Under each side arm of the spray drone, a nozzle hangs below the motor pod. You're designing the piece between. Datum is the pod's underside, measured downward.

A foot on the pod has a round socket, 16.1 mm in bore, with its floor at 28 mm and its mouth at 53 mm. The nozzle slips over the lower end with a bore of 16.1 mm, 18 mm deep, and should seat at 145 to 150 mm. An M3 screw in the nozzle, 10 mm above its seat, enters from the hub side and must stop it from turning or falling off. A 6 mm hose comes from the hub and has to reach the nozzle's centre from inside. The nozzle weighs about 55 g. Everything here is soaked in chemicals. Two per drone, so 600 a year.

Both neighbours have 16.1 mm bores, and the hose wants to run inside, so this is a length of 16 x 1.5 mm aluminium tube. Its 13 mm bore passes the 6 mm hose easily. Sawn to 120 mm, it puts the nozzle's seat at 148 mm.

The top 25 mm is bonded into the foot. The hose enters through a slot on the hub side, 26 mm long and 8 mm wide. The slot begins 26 mm from the top, just clear of the foot's mouth, and its length lets the hose turn downward gradually.

A 3.1 mm hole, 10 mm from the lower end and on the same side as the slot, takes the tip of the nozzle's screw. That fixes both height and direction, where a screw pressing on plain tube could slip. The tube is anodised.

CAD program (build123d, mm):

```python
"""Stalk. z runs downward from the tube's upper end, which lies 28 mm below the pod's underside; the hub is toward -x."""

from build123d import *

STALK_D = 16
STALK_WALL = 1.5
STALK_L = 120
STALK_SLOT = (26, 8)
STALK_SLOT_Z = 39
NOZZLE_TWIST = {0: -90, 3: -90, 4: -30, 5: 210}  # turn of the screw's hole about the tube, by arm; this stalk is for the side arms, 0 and 3, and -90 puts the hole on the hub side
NOZZLE_PIN_Z = -10
NOZZLE_PIN_HOLE = 3.1
BASE = (Align.CENTER, Align.CENTER, Align.MIN)
twist = NOZZLE_TWIST[0]

with BuildPart() as stalk:
    Cylinder(STALK_D / 2, STALK_L, align=BASE)
    Hole(STALK_D / 2 - STALK_WALL)
    with BuildSketch(Plane.YZ):
        with Locations((0, STALK_SLOT_Z)):
            SlotOverall(*STALK_SLOT, rotation=90)  # the hose enters here
    extrude(amount=-STALK_D, mode=Mode.SUBTRACT)
    with Locations(Pos(0, 0, STALK_L + NOZZLE_PIN_Z) * Rot(0, 0, twist) * Rot(90, 0, 0)):
        Cylinder(NOZZLE_PIN_HOLE / 2, STALK_D, align=BASE, mode=Mode.SUBTRACT)

result = stalk.part
```
